- 500 a year, for a laboratory instrument's cabinet, which this part closes from above.
- Datum: the front frame's face (x back), the cabinet's middle (y left), the finished top surface (z up).
- The side panels' top edges leave an opening 692 wide, y ±346.
- Front frame: M4 threads at y ±243, z -21. Back panel, outer face at x 377.6: the same y and z.
- Two magnetic door catches sit on the front frame at y 6 and 76, z -18. Their flanges are 30 wide and 16 high and must reach the doors.
- An inner wall's flange lies just under the top from x 139 to 167.
- A 15 g lamp, 12 x 160, is bonded underneath near the front.
- Nothing is meant to stand on it. It is in plain view, gets wiped, and must be earthed.

With two long edges to fasten and nothing but its own weight and a lamp to carry, a folded tray open at both ends is enough. It is 1.21 mm steel, laser-cut, bent twice and powder-coated; steel also takes the welded earth tab.

The width is 691 mm, which leaves 0.5 mm at each side panel. Front and back flanges hang 31 mm down. That puts 10 mm of metal below the screw centres and 4.5 mm below the catch windows. The windows are 31 x 17 mm, 0.5 mm clear round each catch flange, so the catches bear on the stiff frame and not on this skin.

The side edges stay flat, because the side panels' edges lie level with them. Between front and back the inner wall's flange backs up the sheet, so the longest free span is about 210 mm and no stiffener is needed. Exposed cut edges are broken by 0.3 mm.

CAD program (build123d, mm):

```python
"""Top panel. The origin lies at bench height: the brief's datum is at x 1.21, y 0, z 810 here."""

from collections import namedtuple
from itertools import pairwise
from math import dist, radians, tan
from build123d import *

X, Y, Z = Vector(1, 0, 0), Vector(0, 1, 0), Vector(0, 0, 1)
CUT = Mode.SUBTRACT
SIDES = LEFT, RIGHT = 1, -1


def facing(way, *points):
    """Places at these points, with z pointing that way."""
    return [Plane(point, z_dir=way).location for point in points]


def on(frame, places):
    return [frame * place for place in places]


def span(size, middle=0):
    return middle - size / 2, middle + size / 2


def grid(dx, dy, z=0, x=0):
    return [Pos(u, v, z) for u in span(dx, x) for v in span(dy)]


SKIN, LINER, BACK, FRAME, HEAT_PLATE, HEAVY = 1.21, 1.52, 1.9, 2.28, 3.04, 4.76
FACED, FILM, WASHER = HEAVY - 0.4, 0.38, 1  # a flange milled square after folding; the heat plate's facing
EDGE_BREAK = 0.3  # brushed onto the cut edges of the outer panels
OVEN_WALL = 3
CABINET = Location()
WIDTH, DEPTH, HEIGHT, SKIRT, GAP = 740, 380, 810, 60, 3
HALF = WIDTH / 2
RETURN = 24
INSIDE_BACK = DEPTH - SKIN - BACK
LINTEL = 779
BAY_Y = (-302, 165)
WELL_LEFT = 34
BULKHEAD = 140
BEHIND = BULKHEAD + FRAME
STAY_X, STAY_Y, WELL_LEG = -122, span(670), Pos(-90, -134, SKIRT)
SPLIT = 41
HINGE_Z, HINGE_IN, LEAF = (440, 718), 14.5, GAP / 2 + SKIN
HINGES = [Pos(-GAP / 2, s * HALF, z) * Rot(90 - 90 * s, 0, 0) for s in SIDES for z in HINGE_Z]
CATCHES = [Pos(-1, SPLIT + s * 35, 792) for s in SIDES]
KEY_Z = 151
PANEL_BOARD = Plane((STAY_X + 1.6, 252.5, KEY_Z), -Y, -X).location
PANEL_BOARD_HOLES = grid(67, 38)
SCREW_Z = 30
AXIS_HEIGHT = 52.5
MOTOR_HOLES = 31
CARRIAGE, CARRIAGE_HOLES, STOP_PIN, GUIDE_TOP = 44, 34, 70, HEAVY + 14
RAIL_PITCH = 40
HOLDER = 15
STATIONS, SPARE = 92, 2  # the tray's axes run on past its working places, which are taught
HEADROOM = 0.3
Drive = namedtuple("Drive", "name frame travel start lead")
DRIVES = REACH, CROSS, LIFT, PUMP = (
    Drive("Reach", Pos(98, -122, SKIRT), 186 + 2 * SPARE, 186 + SPARE, 8),
    Drive("Cross", Plane((321, -205, SKIRT + AXIS_HEIGHT), Y, Z).location, STATIONS + 2 * SPARE, SPARE, 8),
    Drive("Lift", Plane((321 + SCREW_Z, -168, SKIRT + 2 * AXIS_HEIGHT + FACED + STOP_PIN + 37), -Z, -X).location, 37, HEADROOM, 2),
    Drive("Pump", Plane((BULKHEAD, 61, 541), -Z, -X).location, 8, 0, 2))
CARRIAGES = [d.frame * Pos(STOP_PIN / 2 + d.start, 0) for d in DRIVES]
MOTORS = [d.frame * Plane((-FACED, 0, SCREW_Z), Y, X).location for d in DRIVES]
LEAD_NUTS = [c * Plane((CARRIAGE / 2, 0, SCREW_Z), Y, X).location for c in CARRIAGES]
SENSOR_X, SENSOR_Y = 30, -25.5
HOME_SENSORS = [d.frame * (Pos(d.travel + STOP_PIN - SENSOR_X, SENSOR_Y, HEAVY) * Rot(0, 0, 180) if d is LIFT else Pos(SENSOR_X, SENSOR_Y, HEAVY)) for d in DRIVES]
ARRAY_X = 80
TRAY, TRAY_FLOOR = Pos(ARRAY_X, -168, 275), 3
STACK_X = 83
BLOCK, LOWER, BLOCK_DEPTH = Pos(ARRAY_X, PUMP.frame.position.Y, 455), Pos(ARRAY_X, 84, 322), 32
ARRAY_Z = -21
GLAND = 2.5
MOUNTING_PINS = on(BLOCK, facing(-X, (16, 19, -27), (16, -19, -9)))
BOTTLE = Pos(55, 146, 284) * Rot(20, 0, 0)
PUMP_COVER, KNOB_SHELF = Pos(BULKHEAD, 73, 456), Pos(86, 13, 352)
OVEN_FLOOR = 104
OVEN_HINGES = [Pos(56, -276, 711), Pos(56, -276, 374) * Rot(180, 0, 0)]
HEAT_FACE = OVEN_FLOOR - HEAT_PLATE
PELTIER = Plane((OVEN_FLOOR, -172, 600), Y, X).location
SPACER = 28
SINK_HEIGHT = 36
BLOWERS = [Plane((HEAT_FACE, y, z), Y, -X).location for y, z in ((-75, 675), (-222, 392))]
HEADER = TRAY * Pos(0, STATIONS / 2, 60)
STRIPPER_RODS = [Pos(15, y) for y in span(61)]
STRIPPER_Z = (-13.5, -7.5)
CELL = Pos(ARRAY_X, -46, BLOCK.position.Z + ARRAY_Z)
BASE_THICKNESS = 12.7
BEAM_Z = 65
LASER_Z = 105
BEAM_X = 125
POST = 12.7
TOWER_X, TOWER_WIDTH = (BEHIND + BASE_THICKNESS - ARRAY_X, 141), 32
MIRRORS = [Plane(at, looks, out).location for at, looks, out in (
    ((0, 0, BEAM_Z), X, Z), ((0, 0, -BEAM_Z), X, -Z), ((BEAM_X, 0, LASER_Z), Y, Z), ((BEAM_X, 0, -BEAM_Z), -X, -Z))]
DIFFRACTION = 20
CAMERA_SIZE = 50
LASER_FEET = (80, 330)
CAMERA = Pos(TOWER_X[1], 0) * Rot(0, 0, -DIFFRACTION)
SHIELD_Y = (26, 50)
LENS_SLIDES = [Pos(0, 0, s * 48.5) for s in SIDES]
LENS_SCREW = Plane((-5, 9, 0), z_dir=-X).location
CONTROLLER = Plane((BULKHEAD + 10, 225, 725), Y, X).location
CONTROLLER_HOLES = grid(210, 120) + grid(70, 120)
MAINS_WALL, MAINS_ROOF, SUPPLY_X, SUPPLY_RAIL = WELL_LEFT - 0.5, 256, 262, 12.7  # all mains parts stand off the floor, in a compartment of their own
SUPPLIES = {"Laser supply": (Pos(SUPPLY_X, 255, SKIRT + SUPPLY_RAIL), (160, 150, 110)), "Power supply": (Pos(SUPPLY_X, 105, SKIRT + SUPPLY_RAIL), (160, 100, 50))}
NETWORK = Plane((INSIDE_BACK - 0.5, -290, SKIRT + 30), Y, X).location
UNITS = {"Computer": (Pos(NETWORK.position.X - 35, NETWORK.position.Y, SKIRT) * Rot(0, 0, 90), (90, 70, 45)),
         "HV supply": (Plane((BEHIND, -295, 485), Z, X).location, (120, 70, 35)), "Mains relay": (Plane((BEHIND, 180, 215), Y, X).location, (50, 34, 48))}
INLET, BREAKER = (Plane((DEPTH - SKIN, y, 230), Y, X).location for y in (300, 230))
EXHAUST = Plane((INSIDE_BACK, 160, CELL.position.Z + LASER_Z), Y, -X).location
SUPPLY_FAN = Plane((INSIDE_BACK, 265, 140), Y, -X).location
FAN_HOLES = 105
GUARD = 1.6
EARTHS, BONDS = (Pos(345, 342, SKIRT), Pos(300, 44.5, SKIRT)), 8  # for the inlet alone, and for the bonding leads


def rail_holes(drive):
    length = drive.travel + STOP_PIN
    return on(Pos(length / 2, 0, HEAVY + 4), GridLocations(RAIL_PITCH, 0, (length + 15) // RAIL_PITCH, 1).local_locations)


CAP, BUTTON, SUNK, SET, HEX, TAPPING = "ISO4762 M", "ISO7380 M", "ISO10642 M", "ISO4026 M", "ISO4017 M", "TAPPING "
SCREWS = {  # kind, diameter, length, and the places under the heads; those of the axes, fans and optics get thread locker
    "Frame screw": (BUTTON, 4, 10, [Pos(20, s * y, SKIRT + HEAVY) for s in SIDES for y in (332, 347)]),
    "Bulkhead screw": (BUTTON, 4, 8, [Pos(158, y, SKIRT + FRAME) for y in (-322, 60, 190, 320)]),
    "Back screw": (BUTTON, 4, 8, facing(X, *[(DEPTH - SKIN, y, 42) for y in (-220, 0, 220)])),
    "Stay screw": (BUTTON, 4, 10, [Pos(STAY_X + x, y, SKIRT + HEAVY) for y in STAY_Y for x in (18, 38)]),
    "Leg screw": (BUTTON, 4, 8, [WELL_LEG * Pos(16, y, FRAME) for y in span(22)]),
    "Partition screw": (BUTTON, 4, 8, [Pos(x, MAINS_WALL - 16, SKIRT + FRAME) for x in (190, 340)]),
    "Roof screw": (BUTTON, 4, 8, facing(X, *[(BEHIND + FRAME, y, MAINS_ROOF + 15) for y in (215, 320)])),
    "Side screw": (BUTTON, 4, 6, facing(-X, *[(0, y, z) for y in span(712) for z in (327, 760)])),
    "Top screw": (BUTTON, 4, 6, facing(-X, *[(0, y, 789) for y in span(486)])),
    "Rear screw": (BUTTON, 4, 6, facing(X, *[(DEPTH, s * y, z) for s in SIDES for y, z in ((356, 120), (356, 720), (243, 789))])),
    "Cover screw": (BUTTON, 4, 6, facing(-X, *[(0, y, z) for y in span(670) for z in (327, 760)])),
    "Cover foot screw": (BUTTON, 4, 6, facing(-X, *[(BULKHEAD - SKIN, y, z) for y in (BAY_Y[0] - 13, BAY_Y[1] + 13) for z in (300, 645)])),
    "Well screw": (BUTTON, 4, 6, facing(-X, *[(BULKHEAD - LINER, y, 242) for y in (-318, 70, 280)])),
    "Panel screw": (TAPPING, 4.2, 16, facing(X, *[(STAY_X + HEAVY, y, z) for y in STAY_Y for z in (100, 190)])),
    "Panel board screw": (TAPPING, 2.9, 9.5, on(PANEL_BOARD * Rot(180, 0, 0), PANEL_BOARD_HOLES)),
    "Jamb screw": (SUNK, 4, 8, [p for h in HINGES for p in on(h, facing(-X, *[(0.2, -HINGE_IN, z) for z in span(46)]))]),
    "Leaf screw": (SUNK, 4, 12, [p for h in HINGES for p in on(h, facing(X, *[(-0.2, -HINGE_IN, z) for z in span(46)]))]),
    "Hinge block screw": (TAPPING, 4.2, 25, [p for h in HINGES for p in on(h, facing(X, *[(-LEAF - 6, y, z) for y in span(16, -20.5) for z in span(84)]))]),
    "Rail screw": (CAP, 4, 8, [p for d in DRIVES for p in on(d.frame, rail_holes(d))]),
    "Carriage screw": (CAP, 3, 8, [p for c in CARRIAGES for p in on(c, grid(15, 28, GUIDE_TOP + 4.5))]),
    "Nut screw": (CAP, 3, 8, [n * Pos(x, 0, 3.5) for n in LEAD_NUTS for x in span(16)]),
    "Motor screw": (HEX, 3, 8, [p for m in MOTORS for p in on(m, grid(MOTOR_HOLES, MOTOR_HOLES, FACED))]),
    "Sensor screw": (CAP, 3, 10, [s * Pos(0, 0, 6) for s in HOME_SENSORS]),
    "Reach bed screw": (BUTTON, 4, 10, on(REACH.frame, grid(220, CARRIAGE_HOLES, HEAVY, 130))),
    "Cross bed screw": (BUTTON, 4, 12, on(CARRIAGES[0], grid(CARRIAGE_HOLES, CARRIAGE_HOLES, AXIS_HEIGHT + HEAVY))),
    "Lift bed screw": (BUTTON, 4, 12, on(CARRIAGES[1], grid(CARRIAGE_HOLES, CARRIAGE_HOLES, AXIS_HEIGHT + FACED))),
    "Pump bed screw": (BUTTON, 4, 16, on(PUMP.frame, grid(62, CARRIAGE_HOLES, HEAVY, 39))),
    "Arm screw": (BUTTON, 4, 12, on(CARRIAGES[2], grid(CARRIAGE_HOLES, CARRIAGE_HOLES, AXIS_HEIGHT + FACED + WASHER))),
    "Holder screw": (BUTTON, 4, 20, on(CARRIAGES[3], grid(CARRIAGE_HOLES, CARRIAGE_HOLES, AXIS_HEIGHT + HOLDER))),
    "Tray screw": (BUTTON, 4, 8, on(TRAY, grid(64, 36, TRAY_FLOOR, STACK_X))),
    "Gland screw": (CAP, 4, 16, on(BLOCK, grid(17, 17, GLAND))),
    "Pump block screw": (CAP, 4, 40, [p * Pos(0, 0, BLOCK_DEPTH + WASHER) for p in MOUNTING_PINS]),
    "Lower block screw": (CAP, 4, 40, on(LOWER, facing(-X, *[(-BLOCK_DEPTH / 2 - WASHER, y, 6) for y in span(39)]))),
    "Valve mount screw": (BUTTON, 4, 12, on(LOWER, facing(X, *[(BEHIND + FRAME - ARRAY_X, y, 4) for y in span(44)]))),
    "Bottle holder screw": (BUTTON, 4, 12, on(BOTTLE, facing(X, *[(BEHIND - BOTTLE.position.X, y, 5) for y in span(16)]))),
    "Pump cover screw": (BUTTON, 4, 12, on(PUMP_COVER, facing(-X, *[(-2.5, y, z) for y in span(114) for z in (12, 122)]))),
    "Shelf screw": (BUTTON, 4, 8, on(KNOB_SHELF, facing(-X, *[(54 - FRAME, y, -16) for y in span(24)]))),
    "Oven screw": (BUTTON, 4, 8, facing(-X, *[(BULKHEAD - OVEN_WALL, y, z) for y, z in ((-40, 768), (-250, 768), (-293, 400), (6, 660))])),
    "Oven hinge screw": (BUTTON, 4, 10, [p for h in OVEN_HINGES for p in on(h, facing(X, (19, 0, 10), (19, 0, 26)))]),
    "Heat plate screw": (TAPPING, 4.2, 13, facing(-X, *[(HEAT_FACE, y, z) for y, z in ((-105, 480), (-235, 480), (-170, 712))])),
    "Spacer screw": (BUTTON, 4, 10, [PELTIER * Rot(180, 0, 0) * Pos(x, 0, HEAT_PLATE - FILM) for x in span(24)]),
    "Sink screw": (CAP, 4, 40, on(PELTIER * Rot(180, 0, 0), grid(56, 48, HEAT_PLATE - FILM))),
    "Sink fan screw": (CAP, 4, 35, on(PELTIER, grid(71.5, 71.5, SPACER + 4 + SINK_HEIGHT + 25))),
    "Blower screw": (CAP, 3, 20, [b * Pos(x, 0, z) for b, z in zip(BLOWERS, (17, 15)) for x in span(40)]),
    "Seat screw": (BUTTON, 4, 12, on(HEADER, facing(X, (27, -13, 12), (27, 13, 12)))),
    "Stripper screw": (CAP, 3, 8, [HEADER * at * Pos(0, 0, STRIPPER_Z[0] + 3.2) * Rot(180, 0, 0) for at in STRIPPER_RODS]),
    "Base screw": (BUTTON, 4, 10, facing(-X, *[(BULKHEAD, y, z) for y in (205, 325) for z in (395, 590)])),
    "Tower screw": (CAP, 4, 16, on(CELL, facing(-X, *[(TOWER_X[0] - 8, y, z) for y in span(18) for z in (-35, 95)]))),
    "Detector screw": (CAP, 4, 30, on(CELL, facing(X, *[(TOWER_X[0], y, z) for y in span(42) for z in span(90)]))),
    "Laser screw": (BUTTON, 4, 12, on(CELL, facing(X, *[(TOWER_X[0] + 4, y, z) for y in LASER_FEET for z in span(146, LASER_Z)]))),
    "Shutter screw": (CAP, 4, 16, on(CELL, facing(Y, *[(100, TOWER_WIDTH / 2 + 10, z) for z in span(20, LASER_Z)]))),
    "Bracket screw": (BUTTON, 4, 10, on(CELL, facing(-Y, *[(90, -TOWER_WIDTH / 2 - FRAME, z) for z in span(34)]))),
    "Camera screw": (BUTTON, 4, 8, on(CELL * CAMERA, facing(-Y, *[(x, -CAMERA_SIZE / 2 - FRAME, 0) for x in (60, 95)]))),
    "Optics set screw": (SET, 4, 8, on(CELL, facing(Y, (36, 23, 0)) + [facing(way, (m * Pos(0, 0, 13)).position + way * (POST / 2 + 8))[0] for m, way in zip(MIRRORS, (Y, Y, -Y, -Y))])),
    "Lens screw": (CAP, 3, 20, [CELL * at * LENS_SCREW for at in LENS_SLIDES]),
    "Slide set screw": (SET, 4, 8, [p for at in LENS_SLIDES for p in on(CELL * at, facing(Y, (-2, 23, 0)))]),
    "Shield screw": (CAP, 3, 30, on(CELL, facing(Y, *[(7.5, SHIELD_Y[1] - 3.5, z) for z in span(10)]))),
    "Controller screw": (CAP, 3, 8, on(CONTROLLER * Pos(0, 0, 1.6), CONTROLLER_HOLES)),
    "Supply screw": (BUTTON, 4, 20, [at * Pos(x, 0, 2) for at, size in SUPPLIES.values() for x in span(size[0] + 12)]),
    "Unit screw": (BUTTON, 4, 8, [at * Pos(x, 0, 2) for at, size in UNITS.values() for x in span(size[0] + 12)]),
    "Mains screw": (CAP, 3, 10, [at * Pos(x, 0, 3) for at in (INLET, BREAKER) for x in span(42)]),
    "Exhaust screw": (CAP, 4, 50, on(EXHAUST * Rot(180, 0, 0), grid(FAN_HOLES, FAN_HOLES, BACK + GUARD))),
    "Supply fan screw": (BUTTON, 4, 35, on(SUPPLY_FAN * Rot(180, 0, 0), grid(FAN_HOLES, FAN_HOLES, BACK))),
    "Earth screw": (BUTTON, 4, 6, [EARTHS[0] * Pos(0, 0, 1.5)]),
    "Bonding screw": (BUTTON, 4, 16, [EARTHS[1] * Pos(0, 0, 0.5 + BONDS)]),
}


def outline(points, grow=0):
    """A closed sketch; a third number rounds that corner."""
    with BuildSketch() as sketch:
        Polygon(*[p[:2] for p in points], align=None)
        for radius in {r for p in points for r in p[2:] if r}:
            fillet([v for v in sketch.vertices() for p in points if p[2:] == (radius,) and dist(p[:2], (v.X, v.Y)) < 1e-4], radius)
        if grow:
            offset(amount=grow, kind=Kind.INTERSECTION)
    return sketch.face()


def prism(axis, points, start, end, mode=Mode.ADD, taper=0, grow=0, radii=(0, 0)):
    """Extrudes an outline along x (y, z), y (x, z) or z (x, y); it narrows by the taper on the way, and the radii round its start and its end."""
    plane, way = {"x": (Plane.YZ, X), "y": (Plane.XZ, Y), "z": (Plane.XY, Z)}[axis]
    way, face = way * (1 if end > start else -1), Pos(way * start) * (plane * outline(points, grow))
    body = Solid.extrude(face, way * abs(end - start))
    if taper:
        body = body.draft(body.faces().sort_by(Axis((0, 0, 0), way))[1:-1], Plane(face.center(), z_dir=way), taper)
    for k, radius in zip((0, -1), radii):
        if radius:
            body = body.fillet(radius, body.faces().sort_by(Axis((0, 0, 0), way))[k].edges())
    add(body, mode=mode)


def rounds(places, d, zs, mode=Mode.ADD, taper=0):
    """A cylinder between two heights at each place; with a taper, d is its size at the top."""
    height = abs(zs[1] - zs[0])
    with Locations(*[p * Pos(0, 0, sum(zs) / 2) for p in places]):
        if taper:
            Cone(d / 2 + height * tan(radians(taper)), d / 2, height, mode=mode)
        else:
            Cylinder(d / 2, height, mode=mode)


def holes(places, d, depth):
    rounds(places, d, (-depth, 0), CUT)


def folded(axis, path, start, end, t, radius=0):
    """A bent sheet whose metal lies to the left of the path."""
    points, radius, near, far = [Vector(p) for p in path], radius or t, [], []
    left = [Z.cross(b - a).normalized() for a, b in pairwise(points)]
    for p, m, n in zip(points, [left[0], *left], [*left, left[-1]]):
        q, turn = p + (m + n) * t / (1 + m.dot(n)), round(m.cross(n).Z, 6)
        near.append((p.X, p.Y, turn and radius + t * (turn > 0)))
        far.append((q.X, q.Y, turn and radius + t * (turn < 0)))
    prism(axis, near + far[::-1], start, end)


def seats(name, frame=CABINET):
    return on(frame.inverse(), SCREWS[name][3])


def drilled(*names, frame=CABINET):
    """Clearance holes for these screws."""
    for name in names:
        _, d, length, _ = SCREWS[name]
        holes(seats(name, frame), 4.5 if d > 3 else 3.4, length + 1)


def catch_windows(width, height):
    with Locations(*CATCHES):
        Box(16, width, height, mode=CUT)


def top_panel():
    with BuildPart() as p:
        folded("y", [(DEPTH, LINTEL), (DEPTH, HEIGHT), (0, HEIGHT), (0, LINTEL)], *span(WIDTH - 2 * RETURN - 1), SKIN)
        catch_windows(31, 17)
        drilled("Top screw", "Rear screw")
    return p.part


sheet = top_panel()
t = SKIN

cut = sheet.faces().filter_by(lambda f: f.area < t * f.outer_wire().length / 2)
rim = set(cut.edges()) & set((sheet.faces() - cut).edges())

result = sheet.chamfer(EDGE_BREAK, None, [e for e in sheet.edges() if e in rim and not e.is_closed])
```
